This part closes the rear of a 130-frame motor and carries the shaft's rear end. Datum: the housing's rim; plus is rearward.

- Housing: 20 over the arcs, 15 over the flats, wall 0.5. Two rim tabs, 2 wide, at the middle of the arcs, fold inward 60° from 1.9 before the rim.
- Body ends at 4.5; a rear pilot 10 across may add 2.6.
- Shaft: 2.00, 16,500 rpm, about 0.3 N sideways. Its thrust washer, 4 across, needs a face at 4.0.
- Magnets end at −5.0, between radii 6.9 and 9.5. They mustn't slide back by more than 0.5.
- A brush holder slides in from the front at the lower flat: 7.8 wide, 3 deep, up to 4.8 from the axis. Outside the flat it has a bar 8.6 wide that stands out 1.4. Its two leaves must be held apart from outside, 3 below the axis, during closing.

Annual quantity is 2,000,000. Cost matters more than long life; 20 hours will do.

With 0.3 N on the shaft and 20 hours to live, a separate rear bearing isn't worth its price. The cap is moulded in PA6 and the shaft runs in it, greased. The hole is cored small and reamed to 2.05. A hub carries it inward to the thrust face at 4.0, which gives 2.8 of length and a 2.4 land between chamfers: 0.3 / (2 × 2.4) = 0.06 MPa. At 16,500 rpm the shaft's surface runs at 1.7 m/s, which makes 0.11 MPa·m/s. That is about the limit of dry PA6, so the bearing mustn't run without its grease.

A spigot 2.8 long centres the cap in the housing with 0.02 of play. Outside, two grooves give the closing tool a way in, and their ramps match the tabs' 60°. Two prongs on the spigot stop 0.4 behind the magnets.

The opening for the brush holder is 7.9 wide and flares at its mouth. A slot 5.8 × 0.8 through the pilot, 3 below the shaft, lets a blade spread the leaves. Outer walls and pilot have 1° of draft.

The model, in CadQuery:

```python
"""End cap."""

from math import cos, radians, sin, tan
import cadquery as cq

FRAME_D, FRAME_FLATS, FRAME_L = 20, 15, 25
CAN_L = 20.5
CAN_T = 0.5
CAN_CORNER = 2
NOSE_H = 1.7
TAB_L = 1.9
TAB_ANGLE = 60
TAB_R = 0.3
DENT_Z = 3.5
BORE_R = FRAME_D / 2 - CAN_T
TAB_ROOT = CAN_L - TAB_L
BEARING_BORE = 2.05  # sized in the bush, reamed in the cap
BUSH_FLANGE_T = 0.6
WASHER_T = 0.25
END_PLAY = 0.3
FRONT_WASHERS = 2  # they set the end play: a long rotor takes one fewer, a short rotor one more
BUSH_L = NOSE_H + CAN_T + BUSH_FLANGE_T
BUSH_Z = -NOSE_H
MAGNET_BORE = 13.8
MAGNET_L = 12
ROTOR_L = 22.35
LEAD_IN = 0.2
SPACER_Z = BUSH_Z + BUSH_L + END_PLAY / 2 + FRONT_WASHERS * WASHER_T
CAP_L, CAP_ROUND, CAP_EDGE, DRAFT = FRAME_L - CAN_L, 2.6, 0.9, 1
SHOULDER_ROWS = range(0, 85, 12)
BOSS_D, BOSS_H, BOSS_FLAT, BOSS_CORNER, BOSS_EDGE = 10, 2.3, 3.8, 1, 0.4
SLOT_L, SLOT_W, SLOT_Y = 5.8, 0.8, -3
GROOVE_W, GROOVE_FLOOR = 2.8, 7.3
CAP_WALL, CAP_END, SPIGOT_L, SPIGOT_PLAY, SPIGOT_LEAD, THRUST_D = 1.3, 1.1, 2.8, 0.02, 0.3, 4
ROOM_CORNER, ROOM_EDGE, BLEND = 0.7, 0.5, 0.3
PRONG_W, PRONG_T, PRONG_GAP = 2.4, 1.2, 0.4  # rear stops of the magnets
PRONG_AT, PRONG_L = (BORE_R + MAGNET_BORE / 2) / 2, CAN_L - SPIGOT_L - PRONG_GAP - DENT_Z - MAGNET_L
THRUST_Z = SPACER_Z + ROTOR_L + WASHER_T + END_PLAY / 2
BEARING_L = FRAME_L + BOSS_H - THRUST_Z  # the rear bearing runs on into a hub, up to the commutator
CARRIER_W = 8.6
CARRIER_L = 3
PAD_OUT = 1
PAD_T = 1.2
RECESS_W, RECESS_DEPTH = 2, 0.3  # across the middle of the carrier's bar and the pad's edge
JAWS_W = 7.8
JAW_TOP = -4.8
GATE_PLAY = 0.05
GATE_W = JAWS_W + 2 * GATE_PLAY


def frame_section(inset=0.0, arcs_inset=0.0):
    """The two flats and two arcs of the frame, less an even inset and a further one at the arcs."""
    return (
        cq.Sketch()
        .circle(FRAME_D / 2 - inset - arcs_inset)
        .rect(FRAME_D + 1, FRAME_FLATS - 2 * inset, mode="i")
        .clean()
        .vertices("<Y or >Y")
        .fillet(CAN_CORNER - inset)
    )


def room_section(lean):
    """The cap's inside; the wall steps in behind the grooves."""
    step = GROOVE_FLOOR - CAP_END - lean + FRAME_D / 2
    return (
        cq.Sketch()
        .circle(FRAME_D / 2 - CAP_WALL - lean)
        .rect(FRAME_D, FRAME_FLATS - 2 * (CAP_WALL + lean), mode="i")
        .push([(step, 0), (-step, 0)])
        .rect(FRAME_D, GROOVE_W + 2 * (CAP_END + lean), mode="s")
        .reset()
        .clean()
        .vertices()
        .fillet(ROOM_CORNER)
    )


def cap_room():
    floor = CAP_L - CAP_END
    rows = [
        room_section(0).moved(cq.Location(cq.Vector(0, 0, -SPIGOT_L))),
        room_section((SPIGOT_L + floor) * tan(radians(DRAFT))).moved(cq.Location(cq.Vector(0, 0, floor))),
    ]
    room = cq.Workplane("XY").placeSketch(*rows).loft(ruled=True)
    room = room.faces(">Z").edges().fillet(ROOM_EDGE)
    room = room.union(
        cq.Workplane("XY", origin=(0, 0, floor)).placeSketch(boss_section(CAP_END)).extrude(BOSS_H)
    )
    # hub of the rear bearing
    room = room.cut(
        cq.Workplane("XY", origin=(0, 0, THRUST_Z - CAN_L)).circle(THRUST_D / 2).extrude(BOSS_H)
    )
    return room.faces(">Z").edges().fillet(LEAD_IN)


def cap_skin():
    """A drafted wall, then a shoulder that is round over the arcs and tight over the flats."""
    wall = CAP_L - CAP_ROUND
    lean = wall * tan(radians(DRAFT))
    skin = cq.Workplane("XY").placeSketch(frame_section()).extrude(wall, taper=DRAFT)
    rows = []
    for angle in SHOULDER_ROWS:
        turned, risen = 1 - cos(radians(angle)), sin(radians(angle)) / sin(radians(SHOULDER_ROWS[-1]))
        flats = CAP_EDGE * turned ** 2 + lean * risen
        row = frame_section(lean + flats, CAP_ROUND * turned + lean * risen - flats)
        rows.append(row.moved(cq.Location(cq.Vector(0, 0, wall + CAP_ROUND * risen))))
    return skin.union(cq.Workplane("XY").placeSketch(*rows).loft())


def boss_section(inset):
    return (
        cq.Sketch()
        .circle(BOSS_D / 2 - inset)
        .push([(0, BOSS_FLAT - inset + BOSS_D / 2)])
        .rect(BOSS_D, BOSS_D, mode="s")
        .reset()
        .clean()
        .vertices(">Y")
        .fillet(BOSS_CORNER)
    )


def cap_groove():
    """Way for the closing tool, with the ramp that the can's tab is bent onto."""
    bend = TAB_R * tan(radians(TAB_ANGLE / 2))
    ramp = (BORE_R, TAB_ROOT + bend - CAN_L)
    foot = (GROOVE_FLOOR, ramp[1] + (BORE_R - GROOVE_FLOOR) / tan(radians(TAB_ANGLE)))
    lean, top = tan(radians(DRAFT)), CAP_L + 1
    groove = (
        cq.Workplane("XZ")
        .moveTo(BORE_R, TAB_ROOT - CAN_L)
        .lineTo(FRAME_D, TAB_ROOT - CAN_L)
        .lineTo(FRAME_D, top)
        .lineTo(foot[0] - top * lean, top)
        .lineTo(*foot)
        .lineTo(ramp[0] - bend * sin(radians(TAB_ANGLE)), ramp[1] + bend * cos(radians(TAB_ANGLE)))
        .tangentArcPoint((BORE_R, TAB_ROOT - CAN_L), relative=False)
        .close()
        .extrude(GROOVE_W, both=True)
    )
    high = GROOVE_W / 2 - SPIGOT_L * lean
    low = high - (SPIGOT_L + top) * lean
    groove = groove.intersect(
        cq.Workplane("YZ")
        .polyline([(-low, -SPIGOT_L), (low, -SPIGOT_L), (high, top), (-high, top)])
        .close()
        .extrude(FRAME_D)
    )
    return groove.edges(
        cq.selectors.BoxSelector((0, -GROOVE_W, -SPIGOT_L), (GROOVE_FLOOR + 0.01, GROOVE_W, CAP_L))
    ).fillet(BLEND)


def cap_gate():
    """Opening for the brush carrier, flared as its lead-in."""
    half = GATE_W / 2
    return (
        cq.Workplane("XZ", origin=(0, JAW_TOP, 0))
        .polyline([
            (-half - SPIGOT_LEAD, -SPIGOT_L),
            (half + SPIGOT_LEAD, -SPIGOT_L),
            (half, 0),
            (half, CARRIER_L),
            (-half, CARRIER_L),
            (-half, 0),
        ])
        .close()
        .extrude(FRAME_FLATS / 2 + JAW_TOP)
    )


def cap_holes(bore):
    """The rear bearing, and the slot through which the brushes are spread."""
    return (
        cq.Workplane("XY", origin=(0, 0, CAP_L + BOSS_H))
        .circle(bore / 2)
        .moveTo(0, SLOT_Y)
        .slot2D(SLOT_L, SLOT_W)
        .extrude(-BEARING_L)
    )


bore = BEARING_BORE

half = FRAME_FLATS / 2
cap = cap_skin()
# pad behind the brush carrier
root, crest = CAP_WALL - half, -half - PAD_OUT
cap = cap.union(
    cq.Workplane("YZ")
    .moveTo(crest, CARRIER_L)
    .lineTo(root, CARRIER_L)
    .lineTo(root, CARRIER_L + PAD_T)
    .lineTo(crest + CAP_EDGE, CARRIER_L + PAD_T)
    .tangentArcPoint((crest, CARRIER_L + PAD_T - CAP_EDGE), relative=False)
    .close()
    .extrude(CARRIER_W / 2, both=True)
)
cap = cap.cut(
    cq.Workplane("XY", origin=(0, -half - PAD_OUT / 2, CARRIER_L))
    .rect(RECESS_W, PAD_OUT)
    .extrude(RECESS_DEPTH)
)
# rear boss
cap = cap.union(
    cq.Workplane("XY", origin=(0, 0, CAP_L)).placeSketch(boss_section(0)).extrude(BOSS_H, taper=DRAFT)
)
cap = cap.faces(">Z").edges().fillet(BOSS_EDGE)
cap = cap.edges(
    cq.selectors.BoxSelector(
        (-BOSS_D / 2, -BOSS_D / 2, CAP_L - 0.01), (BOSS_D / 2, BOSS_D / 2, CAP_L + 0.01)
    )
).fillet(BLEND)
# spigot
cap = cap.union(
    cq.Workplane("XY").placeSketch(frame_section(CAN_T + SPIGOT_PLAY)).extrude(-SPIGOT_L)
)
cap = cap.faces("<Z").edges().chamfer(SPIGOT_LEAD)
# prongs that keep the magnets from sliding back
prong = cq.Sketch().rect(PRONG_T, PRONG_W).vertices().fillet(BLEND)
cap = cap.union(
    cq.Workplane("XY")
    .workplane(offset=SPIGOT_L, invert=True)
    .pushPoints([(PRONG_AT, 0), (-PRONG_AT, 0)])
    .placeSketch(prong)
    .extrude(PRONG_L, taper=DRAFT)
)
cap = cap.cut(cap_room()).cut(cap_gate())
groove = cap_groove()
cap = cap.cut(groove).cut(groove.rotate((0, 0, 0), (0, 0, 1), 180))
cap = cap.cut(cap_holes(bore))
cap = (
    cap.edges("%CIRCLE")
    .filter(lambda e: abs(e.radius() - bore / 2) < 0.01)
    .chamfer(LEAD_IN)
)

result = cap
```
